We need 1,200 small connector plates a year for the output transformers of a 13.56 MHz generator, four in each unit, to carry current from a circuit board into the end of a copper tube: 390 W into 5.6 ohm, or √(390 / 5.6) = 8.3 A at 13.56 MHz, plus half of the 15.1 A of direct current that feeds each transformer, 7.6 A. With the board's top face as datum, two tubes of 9 mm outside and 8 mm inside diameter lie side by side, axes 10 mm up and 19 mm apart, each ending 2 mm beyond a ferrite sleeve of 17.5 mm outside diameter and 9.5 mm bore that the plate must keep from sliding off. Each tube has its own plate at this end, with 66 V peak between the two at that power, and a winding runs through the tubes, so their mouths stay open; the surroundings are warm, dry air inside a closed case.

This plate links one tube to the board and holds the ferrite sleeve on it. It is laser-cut from 1 mm copper sheet, flat and without press tools, and tinned so that it solders readily.

- **Hole:** 9.2 mm leaves 0.1 mm all round the tube for solder to creep into. The tube's own mouth stays open for the winding.
- **Thickness:** 1 mm uses half of the 2 mm of tube beyond the sleeve. The other 1 mm stands proud for a solder fillet. At 13.56 MHz the current keeps to about 66 / √13,560,000 = 0.02 mm of the surface, so thicker copper would carry it no better. The direct current fills the whole section, which is least beside the hole: (17 - 9.2) × 1 = 7.8 mm², so 7.6 / 7.8 = 1 A/mm², a light load for copper.
- **Width:** 17 mm gives the current a broad path and leaves 19 - 17 = 2 mm to the other tube's plate, which is at a different voltage.
- **Height:** of its 19 mm, 10 mm lie below the tube's axis, so the lower edge stands on the board and is soldered there.

CAD program (FreeCAD, mm):

```python
"""Drain plate. The origin is on the tube's axis, 10 mm above the board's top face; y points up, z along the tube, away from the sleeve."""

import FreeCAD as App
import Part
from FreeCAD import Vector

LINER_D = 9
LINER_PITCH = 19
LINER_Z = 10
END_PLATE_T, END_PLATE_W, END_PLATE_H, SLIP = 1, 17, 19, 0.2
liners = 1

width = END_PLATE_W + (liners - 1) * LINER_PITCH
plate = Part.makeBox(width, END_PLATE_H, END_PLATE_T, Vector(-width / 2, -LINER_Z, 0))
for i in range(liners):
    x = (i - (liners - 1) / 2) * LINER_PITCH
    plate = plate.cut(Part.makeCylinder((LINER_D + SLIP) / 2, END_PLATE_T + 2, Vector(x, 0, -1)))

result = plate
Part.show(result)
```
